A tow tractor watches the road behind it with a safety scanner that hangs outside on its tail. This part holds the scanner, which is 100 mm in diameter, 52 mm high, weighs 0.5 kg and has two M5 threads, 56 mm apart, in its upper face. That face must be level, with its centre 80 mm behind the tail. The scanner's two sockets, square to the line of its threads, face sideways toward the hitch, so one thread lies behind the other. The frame offers two M8 threads through the tail, 70 mm apart, level with each other, 43 mm above the scanner's upper face and centred on it. The scanner looks out level and downward all round, so nothing may hang beside it. Someone may lean on the outer edge with 300 N. Rain and road spray reach the place, and 100 are needed a year.

The scanner needs a clear view below, so the bracket's flange turns up from the shelf and everything stays above the scanner. A single bend in 5 mm S235 makes it: laser cut, bent, tumbled and powder coated.

The shelf is 104 mm wide and ends in a 52 mm radius, so it follows the scanner with 2 mm to spare and leaves no corner to catch on. It reaches 132 mm from the tail.

A 300 N lean on the outer edge acts about 130 mm from the middle of the flange, which bends most just above the fold: 300 × 130 / 433 = 90 MPa. The flange is 60 mm high, with two 9 mm holes for the M8 screws 17 mm below its top edge. Their heads clear the 6 mm inner bend radius, and a key goes straight in from behind. Two 5.5 mm holes take the scanner's screws from above.

The model, in CadQuery:

```python
"""Scanner shelf, drawn in its place on the tractor. x: to the tractor's left, y: rearward from the front axle, z: up from the road.
The tail's outer face is at y = 1305; the middle of the scanner's upper face is at (-240, 1385, 500)."""

import cadquery as cq

TAIL_Y = 1305
LIDAR_SCREWS = 56
VISOR_W = 104
VISOR_T = 5
VISOR_R = 6
REAR_SCANNER_AT, SCANNER_FLANGE, SCANNER_BOLTS, SCANNER_BOLT_RISE = (-240, 1385, 500), 60, 70, 43
CLEAR = {3: 3.4, 4: 4.5, 5: 5.5, 6: 6.6, 8: 9, 10: 11, 12: 13.5, 16: 17.5}

x, y, z = REAR_SCANNER_AT
root, knee = (TAIL_Y, z), (TAIL_Y + VISOR_T, z + VISOR_T)

# the bent section, longer and wider than the shelf
section = (
    cq.Workplane("YZ", origin=(x - VISOR_W, 0, 0))
    .polyline([root, (y + VISOR_W, z), (y + VISOR_W, knee[1]), knee, (knee[0], z + SCANNER_FLANGE), (TAIL_Y, z + SCANNER_FLANGE)])
    .close()
    .extrude(2 * VISOR_W)
    .edges(cq.selectors.NearestToPointSelector((x, *root)))
    .fillet(VISOR_R + VISOR_T)
    .edges(cq.selectors.NearestToPointSelector((x, *knee)))
    .fillet(VISOR_R)
)

# the shelf seen from above, round about the scanner
plan = (
    cq.Workplane("XY", origin=(x, y, z - VISOR_T))
    .moveTo(-VISOR_W / 2, -VISOR_W)
    .lineTo(-VISOR_W / 2, 0)
    .threePointArc((0, VISOR_W / 2), (VISOR_W / 2, 0))
    .lineTo(VISOR_W / 2, -VISOR_W)
    .close()
    .extrude(2 * SCANNER_FLANGE)
)

scanner_bolts = (
    cq.Workplane("XZ", origin=(x, TAIL_Y + 2 * VISOR_T, z + SCANNER_BOLT_RISE))
    .rarray(SCANNER_BOLTS, 1, 2, 1)
    .circle(CLEAR[8] / 2)
    .extrude(4 * VISOR_T)
)

# the scanner is turned so that its threads lie one behind the other
lidar_screws = (
    cq.Workplane("XY", origin=(x, y, z - 2 * VISOR_T))
    .rarray(1, LIDAR_SCREWS, 1, 2)
    .circle(CLEAR[5] / 2)
    .extrude(4 * VISOR_T)
)

shelf = section.intersect(plan).cut(scanner_bolts).cut(lidar_screws)

result = shelf
```
